- Lifts one corner of a 25 g indoor quadcopter. Turns anticlockwise seen from above, driven directly by a small motor.
- Datum: top face of the motor can, on the shaft axis; heights upward.
- Shaft: plain, 0.8 mm across, end at 4.5 mm. Round it the motor has a nose 2.2 mm across and 0.5 mm high.
- Below: the pod's rim, 8 mm across, at -0.2 mm; struts up to -0.3 mm.
- Round it: a duct of 16.4 mm radius at height 2.2 mm, opening to 18 mm at 5.4 mm.
- Duty: 6.25 g of lift at about 21,000 rpm with 0.28 mN·m; 10 g at about 29,000 rpm with 0.5 mN·m.
- It hits curtains and fingers, and the customer replaces it by hand.
- 100,000 a year.

Light, tough blades that survive knocks point to PA6. Injection moulding suits the twisted shape, and because the four blades do not overlap in plan, the tool pulls straight past them. A hub that narrowed upward by 0.6° all the way would still catch: under the blades' leading edges it would hold the lower half by up to 5 x tan 0.6° = 0.05 mm. So the side leans 0.6° the other way under the blades, and below a slanting line across each gap between them. This takes 2 x 0.05 = 0.1 mm off the hub's wall at its lower rim. The two slopes meet in a step of at most 0.09 mm, about 0.5 mm under each blade and clear of its root radius; the strip above the step catches by less than 0.01 mm.

The rotor is 31 mm across, which leaves 0.9 mm to the duct at the tip's lowest point. Blade pitch falls from about 36° near the hub to 19° near the tip, as the blade's speed rises. The blades are 0.8 to 0.7 mm deep in the middle and thin toward the tip and both edges, as far as our moulds fill.

The 7 mm hub is hollow, with 0.8 mm walls, 0.7 mm at the lower rim, round a central sleeve. Its blind bore is 0.75 mm, a press fit, and the floor stops on the shaft's end, so the hub always runs 0.4 mm above the can. If the grip relaxes to 10 MPa, with friction of 0.2, it still holds 0.2 x 10 x π x 0.8 x 3.3 x 0.4 = 6.6 N·mm, against 0.5 needed. Removal by hand is to be tested.

The part in build123d (millimetres):

```python
"""Rotor A. z = 0 is the hub's underside, 0.4 mm above the top face of the motor can.
MOTOR_SEAT, MOTOR_Z and ROTOR_Z are heights above the ground on which the aircraft stands."""

import math
from functools import cache
from build123d import *

DRAFT = 1  # degrees, on the moulded faces
WALL_DRAFT = 0.6  # on tall thin walls
MOTOR_SEAT = 3
ROTOR_Z, ROTOR_R, BLADES = 18.4, 15.5, 4
HUB_R, HUB_SIDE, HUB_H, HUB_WALL = 3.5, 5.8, 8.1, 0.8
HUB_SHOULDER = 1.5
SLEEVE_D, SLEEVE_Z = 2.2, 0.45
ROTOR_BORE, ROTOR_LEAD_IN = 0.75, 0.3  # a plain bore, 0.05 tight on the 0.8 mm shaft
BLADE = (  # x; y and z of the leading edge; y and z of the trailing edge; camber; depth in the middle and at the edges. The depth is the least that fills in nylon
    (2.2, 1.9, 5.1, -2.1, 1.55, 0.45, 0.9, 0.3),
    (5.2, 2.9, 5.25, -2.4, 1.4, 0.45, 0.8, 0.27),
    (8, 3, 4.95, -2.5, 1.6, 0.4, 0.76, 0.25),
    (11.3, 2.15, 4, -2.85, 1.8, 0.3, 0.71, 0.23),
    (14.2, 0.9, 3.5, -3.2, 2.1, 0.2, 0.68, 0.22),
    (15.8, 0.1, 3.35, -3.35, 2.25, 0.15, 0.35, 0.22),
)
BLADE_CORNER, BLADE_BLEND = 0.6, 0.2  # radii at the tip's corners and into the hub
UNDER_BLADE = ((-2.3, 0), (2.7, 0), (2.15, 4.6), (-2.3, 0.75))  # y and z of what the lower tool half forms of the hub's side, under a blade and across the gap to the next
SIDE_TURN = 5  # height at which the side's two slopes would meet
MOTOR_L = 15
SHAFT_OUT = 4.5
MOTOR_Z = MOTOR_SEAT + MOTOR_L


def lean(height, angle=DRAFT):
    return abs(height) * math.tan(math.radians(angle))


def turned(*profile):
    """A body of revolution about z, from its corners (r, z)."""
    with BuildPart() as body:
        with BuildSketch(Plane.XZ):
            with BuildLine():
                Polyline(*profile, close=True)
            make_face()
        revolve()
    return body.part


def post(d, z0, z1, angle=DRAFT):
    """A round post, d across at z0, which narrows toward z1."""
    return turned((0, z0), (d / 2, z0), (d / 2 - lean(z1 - z0, angle), z1), (0, z1))


def camber_point(station, t):
    """A point of a blade section's middle line: t is 0 at the trailing edge and 1 at the leading edge."""
    _, lead_y, lead_z, trail_y, trail_z, camber, _, _ = station
    return Vector(trail_y + (lead_y - trail_y) * t, trail_z + (lead_z - trail_z) * t + 4 * camber * t * (1 - t))


def blade_line(station, side):
    """Points of a section's upper (1) or lower (-1) line: nearly even in depth, and thinning toward both edges."""
    depth, edge = station[-2:]
    return [camber_point(station, k / 8) + Vector(0, side * (depth - (depth - edge) * (k / 4 - 1) ** 4) / 2) for k in range(9)]


@cache
def blade():
    with BuildPart() as wing:
        for station in BLADE:
            upper, lower = blade_line(station, 1), blade_line(station, -1)
            with BuildSketch(Plane.YZ.offset(station[0])):
                with BuildLine():
                    Spline(*lower)
                    Line(lower[-1], upper[-1])
                    Spline(*reversed(upper))
                    Line(upper[0], lower[0])
                make_face()
        loft()
        with BuildSketch() as tip:
            lead, trail = ([(station[0], station[k] + way * 0.05) for station in BLADE[-2:]] for k, way in ((1, 1), (3, -1)))
            Polygon((0, -HUB_H), *trail, *reversed(lead), (0, HUB_H), align=None)
            with Locations(Rot(0, 0, 180)):
                Circle(ROTOR_R, mode=Mode.INTERSECT)
            fillet(tip.vertices().sort_by(Axis.X)[-2:], BLADE_CORNER)
        extrude(amount=HUB_H, mode=Mode.INTERSECT)
    return wing.part


def hub_body(inset):
    """The domed hub, or with an inset the room inside it."""
    side = (HUB_R - inset - lean(HUB_SIDE, WALL_DRAFT), HUB_SIDE - inset / 3)
    with BuildPart() as hub:
        with BuildSketch(Plane.XZ) as section:
            with BuildLine():
                Polyline((0, HUB_H - inset), (0, 0), (HUB_R - inset, 0), side)
                TangentArc((0, HUB_H - inset), side, tangent=(1, 0))
            make_face()
            fillet(section.vertices().sort_by(Axis.Y)[2], HUB_SHOULDER - inset)
        revolve()
    return hub.part


def under_blades():
    """What comes off the hub's side under the blades, so that it widens upward there and leaves the lower tool half."""
    with BuildPart() as wedge:
        with BuildSketch(Plane.YZ.offset(HUB_R / 2)):
            Polygon(*UNDER_BLADE, align=None)
        extrude(amount=HUB_R / 2 + 0.1)
    with BuildPart() as ring:
        with PolarLocations(0, BLADES):
            add(wedge.part)
        add(post(2 * (HUB_R - 2 * lean(SIDE_TURN, WALL_DRAFT)), 0, SIDE_TURN, -WALL_DRAFT), mode=Mode.SUBTRACT)
    return ring.part


def shaft_hole():
    """Blind: its floor sets the rotor's height on the shaft."""
    r, floor = ROTOR_BORE / 2, MOTOR_Z + SHAFT_OUT - ROTOR_Z
    return turned((0, SLEEVE_Z), (r + 0.7 * ROTOR_LEAD_IN, SLEEVE_Z), (r, SLEEVE_Z + ROTOR_LEAD_IN), (r, floor), (0, floor))


@cache
def make_rotor_a():
    """Turns anticlockwise, seen from above."""
    with BuildPart() as rotor:
        add(hub_body(0).rotate(Axis.Z, 45))
        with PolarLocations(0, BLADES):
            add(blade())
        fillet(rotor.edges(Select.NEW).filter_by(lambda edge: edge.length > HUB_R and edge.geom_type == GeomType.BSPLINE), BLADE_BLEND)
        add(under_blades(), mode=Mode.SUBTRACT)
        add(hub_body(HUB_WALL), mode=Mode.SUBTRACT)
        add(post(SLEEVE_D, SLEEVE_Z, HUB_H - HUB_WALL / 2, -WALL_DRAFT))
        add(shaft_hole(), mode=Mode.SUBTRACT)
    return rotor.part


result = make_rotor_a()
```
